At one end of a fuel cell stack, three ducts in a plastic block open against a flat insulating plate. They carry hydrogen at 1.7 bar, and coolant and moist air at 1.5 bar, all up to 95 °C. Seal them from each other and from the outside.

The ducts' walls are 3 mm wide. Ribs elsewhere on the block touch the plate first and hold the walls 1.5 mm away from it. Sizes are in mm from the middle of the block, u across and v up, to the walls' middle lines:

- Hydrogen: u -207.5 to -148, v 31 to 72.5.
- Air: u -207.5 to -148, v -63 to -8.
- Coolant: the space between those two, then wider from u -148 to -80, at v -18 to 42.

The ribs come to within 3.3 mm of these lines. Guide rails stand at u -210.3 and v 75.3. Plan for 1,000 a year.

The three ducts share walls, so one flat gasket with three windows seals them all. Separate rings would need two strips side by side on a 3 mm wall.

It is cut from 2 mm EPDM sheet, which stands hot coolant. The ribs stop the plate at 1.5 mm, so the squeeze is 25% whatever the clamp force. Since both faces are flat, a steel-rule die is enough and no mould is needed.

The strips are 6 mm wide, centred on the walls. They overlap a wall by 1.5 mm on each side, so a gasket that lies slightly off still covers it, and they stay 0.3 mm clear of the ribs. Along the two outer edges the strips are trimmed to 5.5 mm, at u -210 and v 75, to pass the guide rails.

The coolant's window is stepped like its duct. The windows' corners have a radius of 3 mm.

The model, in build123d:

```python
"""Near duct gasket."""

from build123d import *

PORTS = {
    "air in": (186, 139, 36, 58),
    "coolant in": (186, 87, 34, 56),
    "hydrogen out": (178, 46, 28, 53),
    "hydrogen in": (-167, 147, 28, 53),
    "coolant out": (-107, 111, 42, 68),
    "air out": (-177, 56, 35, 59),
}
FAR_PORTS = ("air in", "coolant in", "hydrogen out")
CELL_W = 420
CELL_H = 150
CELL_R = 8
FIELD_V = 4  # the cells' channels and the openings at their ends lie this far above the middle, so that water from those for air drains into the air duct
HEADER_R = 3
LIP_V = 67
LIP_CROSS = (-36, 12)
BLOCK_WALL = 3
BLOCK_W, BLOCK_H = CELL_W - 2, CELL_H - 2  # 2 less than the cells, so that the block stays clear of the guide rails
DUCT_NEAR, DUCT_TURN, DUCT_FAR = -148, -80, 160  # u of the walls round the ducts
DUCT_BOTTOM, DUCT_SPLIT, DUCT_TOP = -18, 31, 42
FLAT_GASKET_T = 2
DUCT_GASKET_W = 6


def ducts():
    """For each port, the middle lines of the walls round the room that leads from it to its passage. The air outlet's floor is level with its port."""
    u, v = (BLOCK_W - BLOCK_WALL) / 2, (BLOCK_H - BLOCK_WALL) / 2
    (low, high), roof = (FIELD_V + cross for cross in LIP_CROSS), FIELD_V - LIP_CROSS[1]
    room = lambda u0, u1, v0, v1: [(u0, v0), (u1, v0), (u1, v1), (u0, v1)]
    return {
        "air in": room(DUCT_FAR, u, high, v),
        "coolant in": room(DUCT_FAR, u, low, high),
        "hydrogen out": room(DUCT_FAR, u, -v, low),
        "hydrogen in": room(-u, DUCT_NEAR, DUCT_SPLIT, v),
        "coolant out": [(-u, roof), (DUCT_NEAR, roof), *room(DUCT_NEAR, DUCT_TURN, DUCT_BOTTOM, DUCT_TOP), (DUCT_NEAR, DUCT_SPLIT), (-u, DUCT_SPLIT)],
        "air out": room(-u, DUCT_NEAR, FIELD_V - LIP_V, roof),
    }


def duct_faces(names, inset, radius):
    """These rooms, shrunk by inset from the middle of their walls."""
    with BuildSketch(mode=Mode.PRIVATE) as rooms:
        for name in names:
            offset(Polygon(*ducts()[name], align=None, mode=Mode.PRIVATE), -inset, kind=Kind.INTERSECTION, mode=Mode.ADD)
        fillet(rooms.vertices(), radius)
    return rooms.sketch


names = [name for name in PORTS if name not in FAR_PORTS]

with BuildPart() as gasket:
    with BuildSketch():
        add(duct_faces(names, -DUCT_GASKET_W / 2, HEADER_R))
        RectangleRounded(CELL_W, CELL_H, CELL_R, mode=Mode.INTERSECT)
        add(duct_faces(names, DUCT_GASKET_W / 2, HEADER_R), mode=Mode.SUBTRACT)
    extrude(amount=FLAT_GASKET_T)

result = gasket.part
```
